- Closes the battery opening in the tail of a household robot; taken off at each battery change. Two a year.
- Datum: middle of the robot's width, z up from the floor. The tail is a flat, painted sheet.
- The opening spans y ±146, z 102 to 301. Above z 301 a narrower opening, y ±56, runs on upward to a switch panel.
- Threaded inserts for M3 sit in the tail at y ±153, z 126 and 280.
- A vent panel, y ±72 and z 242 to 300.5, hangs on the hatch's inner face by M3 screws at y ±64, z 252 and 292. Its slots, y ±44 and z 262 to 288, must stay open to the air.
- No load but handling; dry rooms, with visitors' hands about.

With no load to carry, a flat lid on the outside is enough. It is laser-cut from 1.52 mm 5052, its edges are broken because hands hold it, and it is painted.

It laps the opening by 14 mm at the sides and below. That covers the gap and gives the four screws at y ±153 a rim to pull on. At the top it laps by 3 mm.

A notch in the top edge, y ±56 and down to z 250, bares the vent slots. It lines up with the switch panel's opening above, so the two read as one. The notch passes 8 mm inside the vent panel's screws.

All eight holes are 3.4 mm clearance. The vent panel stays on the hatch, and only four screws are undone to reach the battery.

The part in CadQuery (millimetres):

```python
"""Hatch."""

import cadquery as cq

TAIL_X = -455
CLEAR = {2: 2.4, 3: 3.4, 4: 4.5, 5: 5.5, 6: 6.6, 8: 9.0}

BOX_T = 1.52
PANEL_HALF, PANEL_Z = 56, 250                     # the opening for the rear panel, and the vent panel under it
HATCH_HALF, HATCH_Z, HATCH_LAP = 146, (102, 301), 14
HATCH_SPOTS = [(s * (HATCH_HALF + HATCH_LAP / 2), z) for s in (1, -1) for z in (126, 280)]
VENT_PANEL_SPOTS = [(y, z) for y in (-64, 64) for z in (PANEL_Z + 2, HATCH_Z[1] - 9)]


def make_hatch():
    (low, high), half = HATCH_Z, HATCH_HALF + HATCH_LAP
    top = high + 3
    corners = [(half, low - HATCH_LAP), (half, top), (PANEL_HALF, top), (PANEL_HALF, PANEL_Z)]
    return (
        cq.Workplane("YZ", origin=(TAIL_X - BOX_T, 0, 0))
        .polyline([*corners, *((-y, z) for y, z in reversed(corners))])
        .close()
        .extrude(BOX_T)
        .edges("|X and (<Y or >Y)")
        .fillet(8)
        .edges("|X")
        .filter(lambda e: abs(e.Center().z - PANEL_Z) < 0.1)
        .fillet(5)
        .edges("|X")
        .filter(lambda e: abs(e.Center().z - top) < 0.1 and abs(e.Center().y) < PANEL_HALF + 1)
        .fillet(2)
        .faces(">X")
        .workplane(origin=(TAIL_X, 0, 0))
        .pushPoints(HATCH_SPOTS + VENT_PANEL_SPOTS)
        .hole(CLEAR[3])
    )


result = make_hatch()
```
